A caddy for a pool robot carries its power supply behind two round posts. Please design what holds it there.

Datum: x from the middle, z from the ground, y back from the plane that touches the posts' rear.

- Posts: 35 mm, at x = ±193. Each has a 4.2 mm hole in its rear at z = 239, for locating.
- A clamp in front of each post, 56 wide and 138 high, centred at z = 239, takes four 3.5 mm screws from your side, at ±22.5 across and ±55 up.
- Supply: 190 wide, 70 deep, 150 high, 2.3 kg. It lifts out upward by hand. Plugs leave both ends, and a switch sits on its rear, all more than 75 mm above its base.
- The tray's top is at z = 127; stay above it.

Kerbs may treble the weight, to 70 N. Expect sun and splashes. 6,000 a year.

The supply must drop in, stay put on kerbs and keep its plugs free. A shelf with two corner lips does this. The lips rise 44 mm, well below the plugs.

At 6,000 a year it is one ASA moulding, which stands the sun. The panel is 3 mm thick, with a 12 mm rim and upright ribs. The lips would need slides, so they are formed through windows in the panel instead, whose edges lean 3.5° where the steel shuts.

The shelf is 4.2 mm thick. 70 N acts 44 mm from the panel on about 122 mm of unbroken width: 3,100 N mm / 359 mm³ = 8.6 MPa. Draft slopes the shelf, so two small rails keep the supply level. It has 0.7 mm of play in front and 0.5 mm behind.

Two 4 mm pegs enter the posts' holes and carry the height. Eight 3.8 mm holes take the clamps' screws.

The part in FreeCAD (millimetres):

```python
"""Supply holder. The slotted panel behind the uprights; the supply drops into the pocket on its back. y = 0 is its front."""

import math
import FreeCAD as App
import Part
from FreeCAD import Vector

WALL, THIN_WALL = 3, 2.5
DRAFT, PIN_DRAFT, SHUT_OFF = 1, 0.6, 3.5  # the last where the halves of a mould shut on each other
THIN_CORNER_R = 1.2
CLEAR_35 = 3.8
UPRIGHT_X = 193
HOLDER_X, HOLDER_EAR_X, HOLDER_Z0, HOLDER_Z1, HOLDER_T = 224, 252, 152, 376, 12
SADDLE_Z = 239
PEG_D = 4
SADDLE_SCREWS = [(i * 22.5, j * 55) for i in (-1, 1) for j in (-1, 1)]
SUPPLY_W = 190
SUPPLY_T = 70
SUPPLY_Z = 175
POCKET_X, POCKET_WALL, LIP_W, LIP_H, LIP_Y = SUPPLY_W / 2 + 1, 4.2, 30, 44, HOLDER_T + SUPPLY_T + 1  # corner lips keep the supply on its shelf


def rect(x0, x1, z0, z1, r=0):
    return [(x0, z0, r), (x1, z0, r), (x1, z1, r), (x0, z1, r)]


def centred(w, h, r=0, at=(0, 0)):
    return rect(at[0] - w / 2, at[0] + w / 2, at[1] - h / 2, at[1] + h / 2, r)


def both_sides(half):
    return [*half, *((-c[0], *c[1:]) for c in reversed(half))]


def neighbours(corners, y=0):
    points = [Vector(c[0], y, c[1]) for c in corners]
    return [(points[k - 1], p, points[(k + 1) % len(points)], corners[k][2]) for k, p in enumerate(points)]


def grown(corners, by):
    """The same outline, moved outward by so much."""
    sense = math.copysign(1, sum(p.cross(b).y for _, p, b, _ in neighbours(corners)))
    moved = []
    for a, p, b, r in neighbours(corners):
        into, onward = (p - a).normalize(), (b - p).normalize()
        n, m = (Vector(-t.z, 0, t.x) * sense for t in (into, onward))
        q = p + (n + m) * (by / (1 + n.dot(m)))
        moved.append((q.x, q.z, r and max(r + by * math.copysign(1, into.cross(onward).y * sense), 0.3)))
    return moved


def outline(corners, y):
    """A closed wire of lines and corner arcs."""
    ends = []
    for a, p, b, r in neighbours(corners, y):
        back, onward = (a - p).normalize(), (b - p).normalize()
        half = back.getAngle(onward) / 2
        reach = r / math.tan(half)
        middle = p + (back + onward).normalize() * (r / math.sin(half) - r)
        ends.append((p + back * reach, middle, p + onward * reach, r))
    edges = []
    for (start, middle, end, r), following in zip(ends, ends[1:] + ends[:1]):
        if r:
            edges.append(Part.Arc(start, middle, end).toShape())
        if (following[0] - end).Length > 1e-6:
            edges.append(Part.LineSegment(end, following[0]).toShape())
    return Part.Wire(edges)


def lean_in(length, draft):
    return abs(length) * math.tan(math.radians(draft))


def prism(start, end, corners, draft=0, edge=0):
    """An outline extruded along y from start to end; it narrows by the draft, and its far edge may be rounded."""
    base = outline(corners, start)
    if draft:
        far = outline(grown(corners, -lean_in(end - start, draft)), end)
        solid = Part.makeLoft([base, far], True, True)
    else:
        solid = Part.Face(base).extrude(Vector(0, end - start, 0))
    if edge:
        solid = solid.makeFillet(edge, [e for e in solid.Edges if abs(e.CenterOfMass.y - end) < 0.01])
    return solid


def pin(start, end, d, at=(0, 0), draft=0):
    """A boss or hole of diameter d at start, along y; it narrows by the draft."""
    length = abs(end - start)
    base, direction = Vector(at[0], start, at[1]), Vector(0, math.copysign(1, end - start), 0)
    if draft:
        return Part.makeCone(d / 2, d / 2 - lean_in(length, draft), length, base, direction)
    return Part.makeCylinder(d / 2, length, base, direction)


def pocket_corners():
    """All behind each lip of the pocket; the top and the inner side lean, as the steel shuts along them."""
    return [prism(LIP_Y + WALL, -1, rect(s * (POCKET_X - LIP_W), s * HOLDER_X, HOLDER_Z0, SUPPLY_Z + LIP_H), -SHUT_OFF) for s in (-1, 1)]


def lip_windows():
    """The lips are moulded through windows in the panel."""
    room = prism(-1, LIP_Y, rect(-POCKET_X - 1.9, POCKET_X + 1.9, SUPPLY_Z - 1.9, HOLDER_Z1, 2.4), PIN_DRAFT, THIN_CORNER_R)
    return [room.common(corner) for corner in pocket_corners()]


def at_pocket_foot(p):
    """Tells whether a point lies where the shelf or the outside of the pocket meets the panel."""
    if abs(p.y - WALL) > 0.01 or abs(p.x) > POCKET_X + POCKET_WALL + 1 or p.z < SUPPLY_Z - POCKET_WALL - 1:
        return False
    return p.z <= SUPPLY_Z or (abs(p.x) > POCKET_X and p.z < SUPPLY_Z + 2 * LIP_H)


panel = both_sides([(HOLDER_EAR_X, HOLDER_Z0, 5), (HOLDER_EAR_X - 10, 192, 5), (HOLDER_X, 200, 5), (HOLDER_X, 318, 5), (HOLDER_EAR_X, 330, 8), (HOLDER_EAR_X, HOLDER_Z1, 10)])
x, back = POCKET_X, LIP_Y + WALL
pocket = prism(WALL - 1, back, rect(-x - POCKET_WALL, x + POCKET_WALL, SUPPLY_Z - POCKET_WALL, HOLDER_Z1, 4), PIN_DRAFT)
shelf = prism(WALL - 1, back, rect(10 - x, x - 10, HOLDER_Z0, SUPPLY_Z), PIN_DRAFT)

holder = prism(HOLDER_T, 0, panel, DRAFT, 1.5)
holder = holder.cut(prism(HOLDER_T, WALL, grown(panel, -THIN_WALL), DRAFT, THIN_CORNER_R))
holder = holder.fuse([pocket.common(block) for block in (shelf, *pocket_corners())]).removeSplitter()
holder = holder.makeFillet(THIN_CORNER_R, [e for e in holder.Edges if at_pocket_foot(e.CenterOfMass)])

ribs = [prism(WALL - 1, HOLDER_T - 0.2, rect(u - 0.9, u + 0.9, HOLDER_Z0 + 1, HOLDER_Z1 - 1), DRAFT) for u in (-162, -55, 0, 55, 162)]
pegs = [pin(1, -4, PEG_D, (s * UPRIGHT_X, SADDLE_Z), DRAFT) for s in (-1, 1)]
holder = holder.fuse(ribs + pegs).removeSplitter()
rails = [prism(WALL - 1, back, rect(s * 50 - 1.2, s * 50 + 1.2, SUPPLY_Z - 2, SUPPLY_Z)) for s in (-1, 1)]  # level rails under the supply
holder = holder.fuse(rails).removeSplitter()

holder = holder.cut(lip_windows()).removeSplitter()
slots = [prism(-1, WALL + 1, centred(5, 13, 1, (s * u, 346))) for u in (89, 101) for s in (-1, 1)]
screws = [pin(-1, WALL + 1, CLEAR_35, (s * UPRIGHT_X + u, SADDLE_Z + v)) for u, v in SADDLE_SCREWS for s in (-1, 1)]
holder = holder.cut(slots + screws).removeSplitter()

result = holder
Part.show(result)
```
